This link of a 10 kg robot arm joins the elbow axis to the forearm's roll axis. Datum: y is the elbow axis, z is up, −x is toward the wrist.
- Elbow reducer: flange 133 mm, spigot 105, sixteen M6 on 122; seat at y 35, facing +y.
- Its motor flange: 159 × 14 mm, spigot 112 × 7, eight M5 on 144; outer face at y −50. Grease fills the space between.
- Roll reducer on the line z 120: flange 110 mm, twelve M4 on 100; seat at x −141, facing −x.
- Its belt, at x −124, comes from a case at y −69, held by M5 at x −145 and −132, z 120 ± 38.5.
- Cables cross at x 24, z 118: grommet holes 40 mm (+y) and 32 mm (−y).
- Two stop cups, 24 mm across and 30 long, on M5 point down, ends at x −94, z 42 and x 104, z −24, y 56; 17 kN each.
- A lid closes the rear end of the roll tube: 114 mm, four M4 on 102; seat at x 77.
- The upper arm's face is at y 75. Round the reducer its collar, 169 mm across, stands out to y 61; its stop boss, which meets the cups, reaches y 46 and swings 90 mm or more from the elbow axis.
- Peak elbow torque 612 N m; keep it light.
- 400 a year.

Two bores at right angles, many seats and a low weight call for a hollow casting. At 400 a year that is A356, sand cast round a core for the roll tube and milled where parts fit. The hub and gussets have 1.5° of draft, and machined faces 3 mm of stock.

The tube is 114 mm outside and 90 inside. Its underside, at z 63, runs into the 173 mm elbow hub, so the two become one body, and 70 mm wide gussets fill the corners. Between the tube's bore and the reducer's bore 22.5 mm of metal remains.

The 105 mm reducer bore and the 112 mm motor spigot bore lie on one axis, which puts the motor's gear in the middle of the reducer. A 14 mm wide slot lets the belt into the tube.

The stop cups sit on lugs that end at y 71, 4 mm short of the upper arm's face; the rear lug is cut back to 89 mm from the elbow axis, so that it passes round the collar. The hub ends at y 58, 3 mm short of the collar. An M10 × 1 port at the rear of the hub serves the grease space.

The model, in CadQuery:

```python
"""Elbow housing."""

import math

import cadquery as cq

ELBOW_OFFSET = 120  # J3 to the J4 line
UP, DOWN, FAR, NEAR, REAR, FRONT = (cq.Vector(*v) for v in ((0, 0, 1), (0, 0, -1), (0, 1, 0), (0, -1, 0), (1, 0, 0), (-1, 0, 0)))
DRAFT = 1.5
STOCK = 3  # on the machined faces of castings
BLEND = 3  # inside corners of castings
LEAD_IN = 0.5
SHEET = 3.04
MARK_D, MARK_DEPTH, MARK_EDGE = 3, 2, 4  # zero marks, and their distance from the joint's gap
BUFFER_D = 30
BUFFER_HEIGHT = 30
CUP_SCREW = 5
BUFFER_TAP = 12
METRIC = {4: (0.7, 3.3), 5: (0.8, 4.2), 6: (1, 5)}  # pitch, core
# bolt circles: pitch circle diameter, count, size, start angle
RV25_OD, RV25_BOLTS, RV25_PILOT, RV25_OUT = 133, (122, 16, 6, 11.25), 105, 42
WAVE4_OD, WAVE4_BOLTS, WAVE4_BOSS_D = 110, (100, 12, 4, 15), 64
GREASE_PORT, PORT_PITCH, PORT_THREAD = 10, 1, 11  # M10 x 1; the elbow reducer is filled through the upper arm, with the forearm hanging, until grease comes out here; then a sixth is sucked back, so that the rest can swell
CARRIER_Y = 77  # the elbow reducer's output meets the upper arm here
WAY_D = 40
BRANCH_WAY_D = 32
ELBOW_R = 86
ZERO_ANGLE = 21
ZERO_Y = 46
HUB_NEAR, HUB_FAR = -50, 58
J3_CASE_Y = CARRIER_Y - RV25_OUT
J3_FLANGE_D, J3_FLANGE, J3_SPIGOT_D, J3_SPIGOT = 159, 14, 112, 7
J3_FLANGE_BOLTS = (144, 8, 5, 22.5)
TUBE_R, TUBE_BORE, TUBE_END, COLLAR_R, COLLAR_X = 57, 90, 77, 67, -152
TUBE_LID_BOLTS = (102, 4, 4, 45)
J4_CASE_X = -141
GUSSET_Y, GUSSET_HOLE = 35, (-94, 54, 32)
TUBE_BOSSES, TUBE_BOSS_Z = (-77, 42), 183
TUBE_WAY, TUBE_WAY_Y = (24, 118), 58  # cable way across the tube
J3_BUFFERS, J3_BUFFER_Y, J3_LUG_Y = ((-94, 42), (104, -24)), 56, 71  # x, z of the buffers' faces, which look down
CASE_REAR = -108
CASE_INNER = -69
CASE_HEIGHT = 92
J4_PLATE_SCREWS = (20, 38.5)
CASE_SCREWS = [(x, side * J4_PLATE_SCREWS[1]) for x in (-145, -132) for side in (-1, 1)]


def facing(at, out):
    """A plane at a point; its x is the piece's x, or its y where the plane looks along x."""
    across = FAR if out.x else REAR
    return cq.Plane(at, across - out * across.dot(out), out)


def polar(radius, angle):
    return radius * math.cos(math.radians(angle)), radius * math.sin(math.radians(angle))


def ring(bolts, at, out):
    """The points of a bolt circle; it is laid out alike from both sides of a flange."""
    pcd, count, _, start = bolts
    plane = facing(at, cq.Vector(abs(out.x), abs(out.y), abs(out.z)))
    return [plane.toWorldCoords(polar(pcd / 2, start + 360 * k / count)) for k in range(count)]


def outline(*corners):
    """A polygon; a corner with a third number is rounded."""
    turn = sum(a[0] * b[1] - b[0] * a[1] for a, b in zip(corners, corners[1:] + corners[:1]))
    points = [cq.Vector(c[0], c[1], 0) for c in corners[::1 if turn > 0 else -1]]
    sketch = cq.Sketch().face(cq.Wire.makePolygon(points, close=True))
    for x, y, radius in (c for c in corners if len(c) == 3):
        sketch = sketch.reset().vertices(cq.selectors.NearestToPointSelector((x, y, 0))).fillet(radius)
    return sketch.reset()


def rectangle(x0, x1, y0, y1, radius=0):
    return outline(*[(*corner, radius) if radius else corner for corner in ((x0, y0), (x1, y0), (x1, y1), (x0, y1))])


def disc(radius, at=(0, 0)):
    return cq.Sketch().push([at]).circle(radius).reset()


def turned(*corners, about):
    """Something round that stands on a plane, from its half section (radius, height)."""
    half = cq.Plane(about.origin, about.xDir, about.yDir * -1)
    return cq.Workplane(half).placeSketch(outline(*corners)).revolve(360, (0, 0), (0, 1))


def drafted_y(sketch, start, end, edge=0):
    """A block on a side view (x, z) from y = start to end, which narrows toward end and is rounded there."""
    block = cq.Workplane("XZ", origin=(0, start, 0)).placeSketch(sketch).extrude(abs(end - start), taper=DRAFT)
    if edge:
        block = block.faces("<Y").edges().fillet(edge)
    return block.mirror("XZ", (0, start, 0)) if end > start else block


def blend(body, radius, where):
    """Rounds those inside corners of a casting whose middles pass a test."""
    solid = body.solids().val()

    def inside_corner(edge):
        middle = edge.positionAt(0.5)
        if not where(middle):
            return False
        faces = edge.ancestors(solid, "Face").Faces()
        if len(faces) < 2:
            return False
        one, other = (face.normalAt(middle).normalized() for face in faces[:2])
        return math.degrees(one.getAngle(other)) > 25 and solid.isInside(middle + (one - other).normalized() * 0.3)

    return body.edges().filter(inside_corner).fillet(radius)


def hole_section(d, depth, kind):
    r = d / 2
    if kind == "port":
        core = r - PORT_PITCH / 2
        return [(0, 0), (r, 0), (r, -PORT_THREAD), (core, -PORT_THREAD), (core, -depth), (0, -depth - 0.6 * core)]
    if kind == "tap":
        pitch, core_d = METRIC[d]
        core, deep = core_d / 2, depth + 3 * pitch
        return [(0, 0), (r, 0), (r, -depth), (core, -depth), (core, -deep), (0, -deep - 0.6 * core)]
    if kind == "blind":
        return [(0, 1), (r, 1), (r, -depth), (0, -depth - 0.6 * r)]
    return [(0, 0), (r, 0), (r, -depth), (0, -depth)]


def holes(spots, out, d, depth, kind):
    """What holes take away; kind: blind, tap, tap through, port."""
    section = hole_section(d, depth, kind)
    return cq.Workplane().newObject([turned(*section, about=facing(spot, out)).val() for spot in spots])


def tapped(bolts, at, out, depth):
    return holes(ring(bolts, at, out), out, bolts[2], depth, "tap")


def zero_mark(at, out):
    return holes([at], out, MARK_D, MARK_DEPTH, "blind")


def seat(at, out, steps, fits=()):
    """What a stepped bore takes away; steps: (diameter, depth) from the mouth in; fits are H7."""
    corners, above = [(0, STOCK + 1)], -STOCK - 1
    for d, depth in steps:
        r, mouth = d / 2, max(above, 0)
        lead = [(r + LEAD_IN, -mouth), (r, -mouth - LEAD_IN)] if d in fits else [(r, -above)]
        corners += [*([(r + LEAD_IN, -above)] if d in fits and above < 0 else []), *lead, (r, -depth)]
        above = depth
    return turned(*corners, (0, -above), about=facing(at, out))


def pocket(at, out, length, width, corner=0, depth=0):
    """What a pocket, or a facing cut of no depth, takes away."""
    plan = rectangle(-length / 2, length / 2, -width / 2, width / 2, corner)
    return cq.Workplane(facing(at, out)).workplane(offset=-depth).placeSketch(plan).extrude(depth + STOCK + 1)


def machine(part, cuts):
    for cut in cuts:
        part = part.cut(cut)
    return part


def buffer_seat(at, out):
    """The tapped hole for a buffer in a cast face, which leans by its draft toward the far side."""
    tilt = polar(1, DRAFT)
    return holes([at], out * tilt[0] + FAR * tilt[1], CUP_SCREW, BUFFER_TAP, "tap")


def drafted_by(height):
    return height * math.tan(math.radians(DRAFT))


J4_LINE = cq.Vector(0, 0, ELBOW_OFFSET)
J3_SEAT_Y = HUB_NEAR + J3_FLANGE
J3_SHROUD = HUB_FAR - J3_CASE_Y
TUBE_WAYS = ((-1, BRANCH_WAY_D), (1, WAY_D))
BELT_X = CASE_REAR - 16  # middle of the J4 belt
ELBOW_PORT = holes([(ELBOW_R + 0.5, -10, 0)], REAR, GREASE_PORT, ELBOW_R - RV25_PILOT / 2 + 2, "port")
ELBOW_BUFFERS = [buffer_seat((x, J3_BUFFER_Y, z + BUFFER_HEIGHT), DOWN) for x, z in J3_BUFFERS]
TO_J3_MARK = cq.Vector(-math.sin(math.radians(ZERO_ANGLE)), 0, -math.cos(math.radians(ZERO_ANGLE)))
ELBOW_HOLES = [ELBOW_PORT, *ELBOW_BUFFERS, zero_mark(J4_LINE + cq.Vector(COLLAR_X + MARK_EDGE, COLLAR_R, 0), FAR),
               zero_mark(TO_J3_MARK * (ELBOW_R + 0.5 - drafted_by(ZERO_Y - SHEET / 2)) + FAR * (ZERO_Y - SHEET / 2), TO_J3_MARK)]
ELBOW_CUTS = [
    seat((0, HUB_NEAR, 0), NEAR, ((2 * ELBOW_R + 2, 0), (J3_FLANGE_D + 1, J3_FLANGE), (J3_SPIGOT_D, J3_FLANGE + J3_SPIGOT + 2)), (J3_SPIGOT_D,)),
    tapped(J3_FLANGE_BOLTS, (0, J3_SEAT_Y, 0), NEAR, 11),
    pocket(((COLLAR_X + CASE_REAR) / 2, CASE_INNER, ELBOW_OFFSET), NEAR, CASE_REAR - COLLAR_X + 24, CASE_HEIGHT + 12, 10),
    pocket((BELT_X, CASE_INNER, ELBOW_OFFSET), NEAR, 14, 68, 6.5, 44),
    holes([(x, CASE_INNER, ELBOW_OFFSET + z) for x, z in CASE_SCREWS], NEAR, 5, 10, "tap"),
    *[seat((TUBE_WAY[0], side * TUBE_WAY_Y, TUBE_WAY[1]), FAR * side, ((d + 16, 0), (d, 20))) for side, d in TUBE_WAYS],
    seat((0, HUB_FAR, 0), FAR, ((RV25_OD + 3, J3_SHROUD), (RV25_PILOT, J3_SHROUD + J3_CASE_Y - J3_SEAT_Y - J3_SPIGOT)), (RV25_PILOT,)),
    tapped(RV25_BOLTS, (0, J3_CASE_Y, 0), FAR, 2 * RV25_BOLTS[2] + 2),
    pocket(J4_LINE + REAR * COLLAR_X, FRONT, 2 * COLLAR_R + 20, 2 * COLLAR_R + 4),
    seat(J4_LINE + REAR * COLLAR_X, FRONT, ((WAVE4_OD, J4_CASE_X - COLLAR_X),), (WAVE4_OD,)),
    tapped(WAVE4_BOLTS, J4_LINE + REAR * J4_CASE_X, FRONT, 8.5),
    seat(J4_LINE + REAR * TUBE_END, REAR, ((2 * TUBE_R + 4, 0),)),
    tapped(TUBE_LID_BOLTS, J4_LINE + REAR * TUBE_END, REAR, 9),
    holes([(x, 0, TUBE_BOSS_Z) for x in TUBE_BOSSES], UP, 6, TUBE_BOSS_Z - ELBOW_OFFSET - TUBE_BORE / 2 + 1, "tap through")]


def buffer_lugs():
    """The seats of the two J3 buffers, on the far side."""
    half, (front, rear) = BUFFER_D / 2 + 3, [(x, z + BUFFER_HEIGHT - drafted_by(J3_BUFFER_Y)) for x, z in J3_BUFFERS]
    return (
        drafted_y(rectangle(front[0] - half, front[0] + half, front[1], front[1] + 28, 4), 0, J3_LUG_Y, 2)
        .union(drafted_y(outline((ELBOW_R - 6, rear[1]), (rear[0] + half, rear[1], 3), (rear[0] + half, rear[1] + 17, 8), (ELBOW_R - 16, rear[1] + 42)), 0, J3_LUG_Y))
        .cut(drafted_y(disc(ELBOW_R + 3), J3_LUG_Y + 1, HUB_FAR - 3))
    )


def elbow_body():
    hole_x, hole_z, hole_d = GUSSET_HOLE
    collar, end = COLLAR_X - STOCK, TUBE_END + STOCK
    gusset = outline((-147, 68), (-78, 8), (0, 0), (78, 34), (end - 9, 90), (-147, 90))
    hollow = outline((-134, 72, 3), (-82, 26, 6), (-36, 80, 3), (-130, 80, 3))
    near, far = (drafted_y(gusset, 0, side * GUSSET_Y, 4).cut(drafted_y(hollow, side * (GUSSET_Y + 1), side * (GUSSET_Y - 7))) for side in (-1, 1))
    body = (
        near.union(far)
        .union(turned((0, collar), (COLLAR_R, collar), (COLLAR_R, -126, 6), (TUBE_R, -112, 10), (TUBE_R, end), (0, end), about=facing(J4_LINE, REAR)))
        .union(drafted_y(disc(ELBOW_R + 0.5), 0, HUB_NEAR - STOCK))
        .union(drafted_y(disc(ELBOW_R + 0.5), 0, HUB_FAR, 2))
        .union(drafted_y(rectangle(COLLAR_X - 1, CASE_REAR + 1, ELBOW_OFFSET - CASE_HEIGHT / 2 - 1, ELBOW_OFFSET + CASE_HEIGHT / 2 + 1, 5), -10, CASE_INNER - STOCK))
    )
    for side, way_d in TUBE_WAYS:
        body = body.cut(drafted_y(disc(hole_d / 2 + 0.5, (hole_x, hole_z)), side * (GUSSET_Y + 1), 0))
        body = body.union(drafted_y(disc(way_d / 2 + 7, TUBE_WAY), side * 40, side * (TUBE_WAY_Y + 2)))
    for x in TUBE_BOSSES:
        body = body.union(cq.Workplane("XY", origin=(x, 0, ELBOW_OFFSET)).circle(8).extrude(TUBE_BOSS_Z - ELBOW_OFFSET))
    recess, spigot, pilot, shroud = J3_FLANGE_D / 2 - STOCK, J3_SPIGOT_D / 2 - STOCK, RV25_PILOT / 2 - STOCK, RV25_OD / 2 - 1.5
    body = body.cut(turned(
        (0, HUB_NEAR - 4), (recess, HUB_NEAR - 4), (recess - 0.5, J3_SEAT_Y - STOCK, 3), (spigot, J3_SEAT_Y - STOCK), (pilot - 1, 0), (pilot, J3_CASE_Y + STOCK),
        (shroud - 1, J3_CASE_Y + STOCK, 3), (shroud, HUB_FAR + 1), (0, HUB_FAR + 1), about=facing((0, 0, 0), FAR)))
    body = blend(body, BLEND, lambda p: p.z > ELBOW_OFFSET + TUBE_R - 7 or abs(p.y) > GUSSET_Y + 10 and p.x > -5 and p.z > ELBOW_R + 4)
    body = blend(body, BLEND, lambda p: -52 < p.x < 70 and ELBOW_OFFSET - TUBE_R - 3 < p.z < ELBOW_R + 4)
    body = blend(body, BLEND, lambda p: p.y < -20 and p.x < CASE_REAR + 8 and p.z > ELBOW_OFFSET - CASE_HEIGHT / 2 - 2)
    return body.union(buffer_lugs())


def tube_room(prints=10):
    """The bore of the J4 tube, with the wall that the reducer sits on."""
    wall = WAVE4_BOSS_D / 2 + 3
    return turned(
        (0, COLLAR_X - prints), (wall, COLLAR_X - prints), (wall, J4_CASE_X + 10), (wall + 5, J4_CASE_X + 10), (wall + 5, -108),
        (TUBE_BORE / 2, -98), (TUBE_BORE / 2, TUBE_END + prints), (0, TUBE_END + prints), about=facing(J4_LINE, REAR))


result = machine(elbow_body().cut(tube_room()), [*ELBOW_CUTS, *ELBOW_HOLES])
```
